Four upright rods guide each sprung wheel of a mowing robot. You are designing the rod.

Datum: the underside of the fork's crown. The rod enters a 16.02 mm socket there, 16 mm deep, and an M8 bolt comes in through the socket's roof; about 14 mm of it is left for the rod. Below, a guide with two PTFE-lined bushes for a 16 mm shaft slides on it. At rest the guide's lower end is 154 mm below the datum, and it travels 20 mm up and 14 mm down. A 2 mm rubber ring and a washer, held by an M8 screw that reaches 10 mm into the rod, stop it at the bottom.

The wheel can push sideways at the ground with 380 N, shared by four rods; the ground is up to 332 mm below the datum. Wet grit. 480 a year.

The bushes need a hard, ground surface, and that can be bought by the metre. I saw the rod from hollow hardened shaft, 16 mm outside and 6.8 mm inside. It is bought hard-chromed, because bare steel would rust in the wet and the rust would wear the bushes' lining. The bore is the tapping size for M8, so the soft core takes both threads without drilling.

The length adds up from the interfaces: 16 mm in the socket, 154 to the guide's end at rest, 14 of droop and 2 of rubber make 186 mm. The upper thread is 18 mm deep and the lower one 13, both deeper than their screws reach.

Each rod's share is 95 N at 332 mm, or 31.5 N·m at the crown. With the M8 thread taken out, the section modulus is 377 mm³, which gives 84 MPa, little for this steel.

Chamfers of 0.8 mm let the ends pass the bushes without scraping their lining.

CAD program (CadQuery, mm):

```python
"""Guide rod, upright as fitted: z is the height above the ground at rest, and the crown's underside is at z = 318."""

import cadquery as cq

ROD_D = 16
ROD_BORE = 6.8
ROD_Z = (148, 334)
THREAD_D = 8
THREAD_DEPTHS = (13, 18)  # bottom, top

rod = (
    cq.Workplane("XY", origin=(0, 0, ROD_Z[0]))
    .circle(ROD_D / 2)
    .extrude(ROD_Z[1] - ROD_Z[0])
    .edges("%CIRCLE")
    .chamfer(0.8)
)

# the bore is also the drill size ahead of the threads
rod = rod.faces(">Z").workplane().cboreHole(ROD_BORE, THREAD_D, THREAD_DEPTHS[1])
rod = rod.faces("<Z").workplane().hole(THREAD_D, THREAD_DEPTHS[0])

result = rod
```
